Inside a locket, something has to hold a portrait and its clear cover down without rattling, and let the owner swap the picture with a pin. At least 16 mm of its height, and 10 mm of its width at the middle, must show.

Origin: case centre in the seam plane, mm. The pocket has its foot at y −10.8, its crown at 11.2 on radius 16.5, sides leaning 8° and 7.22 from the origin, and corners of 0.8. The cover's top is at z −1.65; a compass hangs down to −0.4. Two nicks, 5 long at z −1.25 and with 2.6 of straight flank, are cut in the walls 12° left of the crown and at x −2.8 on the foot. Below z −0.73 each flank slopes outward, 30° off the vertical. The hinge is on the left and the catch on the right. Non-magnetic, gold in look, 300 a year.

A flat spring frame does it in one piece: phosphor bronze strip, laser cut and gilded. It is 0.4 mm thick and 1.2 mm wide, and lies 0.1 mm inside the pocket. The opening is 19.4 mm high and 11.9 mm wide at the middle.

Two tabs snap into the nicks. At the frame's top edge, z −1.25, the flank lies 0.52 × tan 30° = 0.3 mm beyond the wall. The tabs reach 0.5 mm, so each is sprung back 0.2 mm, and the sloping flank turns that push into a downward wedge on the cover. That stops the rattle.

A 1.8 mm split in the left side lets the frame give. It is beside the hinge, so the side facing the catch is unbroken and no loose end can snag there. Both left corners are cut away to a 0.9 mm radius, where a pin gets under the frame.

The model, in FreeCAD:

```python
"""Photo retainer, about the case centre; z = 0 is its underside, which lies on the cover at z -1.65 of the case."""

from math import cos, radians, sin

import FreeCAD as App
import Part
from FreeCAD import Vector

TOP, FOOT, FOOT_W = 12.2, 11.8, 15.7
TAPER = 8
ARCH_R = 17.5
BACK_WALLS = (1, 2.2, 2.2)
POCKET_R = 0.8
ARCH_Y = TOP - ARCH_R
SIDE = FOOT_W / 2 * cos(radians(TAPER)) + FOOT * sin(radians(TAPER))
Z = Vector(0, 0, 1)
LEFT = App.Placement(Vector(), App.Rotation(Z, TAPER)) * App.Placement(Vector(-SIDE, 0, 0), App.Rotation())
BITE = 0.3
LEAD_R = 1
PHOTO_PLAY = 0.1
RETAINER_T, RETAINER_W, SPLIT, PRISE_R = 0.4, 1.2, 1.8, 0.9
TAB_W = 2
TAB_PRELOAD = 0.2
TAB_ANGLE, TAB_X = 12, 2.8  # they lie toward the split, the upper one clear of the chain's eye outside the crown
TABS = [
    App.Placement(Vector(0, ARCH_Y, 0), App.Rotation(Z, 90 + TAB_ANGLE))
    * App.Placement(Vector(ARCH_R - BACK_WALLS[0], 0, 0), App.Rotation()),
    App.Placement(Vector(-TAB_X, BACK_WALLS[0] - FOOT, 0), App.Rotation(Z, -90)),
]


def pocket(inset=0, corner=POCKET_R):
    """The inside of the walls, drawn in by inset, as thick as the retainer."""
    ends, left, right = BACK_WALLS
    foot = ends + inset - FOOT

    def flank(wall, y):
        return (SIDE - wall - inset + y * sin(radians(TAPER))) / cos(radians(TAPER))

    arch = Part.makeCylinder(ARCH_R - ends - inset, RETAINER_T, Vector(0, ARCH_Y, 0))
    outline = Part.makePolygon([
        Vector(-flank(left, foot), foot, 0),
        Vector(flank(right, foot), foot, 0),
        Vector(flank(right, TOP), TOP, 0),
        Vector(-flank(left, TOP), TOP, 0),
        Vector(-flank(left, foot), foot, 0),
    ])
    body = Part.Face(outline).extrude(Vector(0, 0, RETAINER_T)).common(arch)
    if not corner:
        return body
    uprights = [e for e in body.Edges if e.BoundBox.ZLength > RETAINER_T / 2]
    return body.makeFillet(corner, uprights)


# drawn unstrained, each tab TAB_PRELOAD into the flank of its nick
tip = BITE + TAB_PRELOAD
mid, back = tip - LEAD_R, tip - 2 * LEAD_R
half = TAB_W / 2
slot = Part.Wire([
    Part.LineSegment(Vector(tip, -half, 0), Vector(tip, half, 0)).toShape(),
    Part.Arc(Vector(tip, half, 0), Vector(mid, half + LEAD_R, 0), Vector(back, half, 0)).toShape(),
    Part.LineSegment(Vector(back, half, 0), Vector(back, -half, 0)).toShape(),
    Part.Arc(Vector(back, -half, 0), Vector(mid, -half - LEAD_R, 0), Vector(tip, -half, 0)).toShape(),
])
tab = Part.Face(slot).extrude(Vector(0, 0, RETAINER_T))
tabs = [tab.transformed(place.toMatrix()) for place in TABS]

# it is prised out at either of these corners
prises = [
    Part.makeCylinder(PRISE_R, RETAINER_T, v.Point)
    for v in pocket(corner=0).Vertexes
    if v.X < 0 and v.Z < RETAINER_T / 2
]

# it gives here, beside the hinge
split = Part.makeBox(
    SPLIT, SPLIT, RETAINER_T,
    Vector(BACK_WALLS[1] + RETAINER_W / 2 - SPLIT / 2, -SPLIT / 2, 0),
).transformed(LEFT.toMatrix())

result = pocket(PHOTO_PLAY).multiFuse(tabs).cut(pocket(PHOTO_PLAY + RETAINER_W))
for cutter in prises + [split]:
    result = result.cut(cutter)
result = result.removeSplitter()
Part.show(result)
```
